Design the lower rail of a drone's pod; there is one on each side, so 300 a year. It carries the battery, the camera and the avionics tray, and ties the frames to the firewall.

Lengths are from the wing's leading edge, positive aft. Frames cross the rail at -347 to -341, -225 to -219, 57 to 63 and 215 to 221; the firewall stands at 356 to 365. All supported equipment rests on the rail's top, which must be one level line.

The battery, 0.89 kg, is centred at -385, ahead of the first frame. The camera, up to 1.5 kg, stands on rubber mounts with M4 studs at -330 and -236. The tray's 2.2 mm screws are at -205 and -14. Both rails share every load. Touchdown is 211 m/s² downward. A deck and a liner above the rails keep off most of the rain.

The battery's overhang decides the section. At touchdown each rail takes 0.89 x 211 / 2 = 94 N, 38 mm ahead of the first frame: 3.6 N·m. At the stud hole just behind that frame about 3.2 N·m is left, and a 10 mm square strip with a 4.2 mm hole has 97 mm³. That gives 33 MPa, about half of what clear spruce stands. The camera's own load bends the rail the other way there.

Spruce is light, bonds well to the frames and takes small screws directly. The rail is a plain sawn strip, 763 long, from -398 to the firewall's rear face, so it ties in the full thickness of the firewall.

The stud holes go right through for nuts underneath. The tray's screws get 1.5 mm pilots.

The part in OpenSCAD (millimetres):

```openscad
// Lower longeron.

$fn = 96;

WOOD_PILOT = 1.5;
POD_END = 356;
FIREWALL = 9;
LONGERON = 10;
LONGERON_FRONT = -398;
CAMERA_Y = -283;
DAMPERS = [-47, 47];
TRAY_SCREWS = [-205, -14];
eps = 0.01;

// [diameter, y]
LOWER_HOLES = [
    for (y = TRAY_SCREWS) [WOOD_PILOT, y],
    for (y = DAMPERS) [4.2, CAMERA_Y + y]
];

module strip(drilled) {
    difference() {
        translate([-LONGERON / 2, LONGERON_FRONT, -LONGERON])
            cube([LONGERON, POD_END + FIREWALL - LONGERON_FRONT, LONGERON]);
        for (hole = drilled)
            translate([0, hole[1], -LONGERON - eps])
                cylinder(d = hole[0], h = LONGERON + 2 * eps);
    }
}

strip(LOWER_HOLES);
```
